At the foot of a robot's cast lower arm is a round lug with an open recess. It needs a cover that keeps carton dust out.

1. Datum: the arm's shoulder axis, with x toward the elbow. The lug's centre is at (−205, 100) mm.
2. The lug's face is machined flat, about 112 mm across, and the recess in it is 60 mm across.
3. Six M6 threads lie on an 86 mm circle, the first at 15° from x.
4. The cover bears no load beyond a knock or a hand.
5. It must stay inside the lug's edge, so that nothing catches on it.
6. Needed: 300 a year.

Nothing loads this cover, so a flat disc of DC01 sheet does the job. It is laser cut with its holes in one go, tumbled to take off the burr, and painted against rust. A pressed cap would need a tool and gain nothing.

At 104 mm across, it stays about 4 mm inside the lug's edge and overlaps the recess by 22 mm all round. That leaves 5.7 mm of sheet outside each screw hole. A thickness of 3 mm keeps it flat between screws and stands up to knocks. The holes are 6.6 mm, which gives the M6 screws room for the scatter of the drilled threads.

CAD program (build123d, mm):

```python
"""Lug cover."""

import math
from build123d import *

CLEARANCE = {3: 3.4, 4: 4.5, 5: 5.5, 6: 6.6, 8: 9, 10: 11, 12: 13.5, 16: 17.5, 20: 22}
TOP = (Align.CENTER, Align.CENTER, Align.MAX)


def polar(r, angle, centre=(0, 0)):
    return (centre[0] + r * math.cos(math.radians(angle)), centre[1] + r * math.sin(math.radians(angle)))


def ring(r, count, start=0.0, centre=(0, 0)):
    return [polar(r, start + 360 * k / count, centre) for k in range(count)]


def up(z):
    return Pos(0, 0, z)


LUG = (-205, 100)
LUG_R = 56
LUG_SCREWS = ring(43, 6, 15, LUG)


def drill(place, points, d, depth):
    """Holes from the plane of place, into its -z."""
    with Locations(*[place * Pos(*p) for p in points]):
        Cylinder(d / 2, depth, align=TOP, mode=Mode.SUBTRACT)


def disc(r, centre=(0, 0)):
    return Face(Wire.make_circle(r)).moved(Pos(*centre))


face = disc(LUG_R - 4, LUG)
t = 3
holes = [(LUG_SCREWS, CLEARANCE[6])]

with BuildPart() as part:
    extrude(face, t, dir=(0, 0, 1))
    for points, d in holes:
        drill(up(t), points, d, t)

result = part.part
```
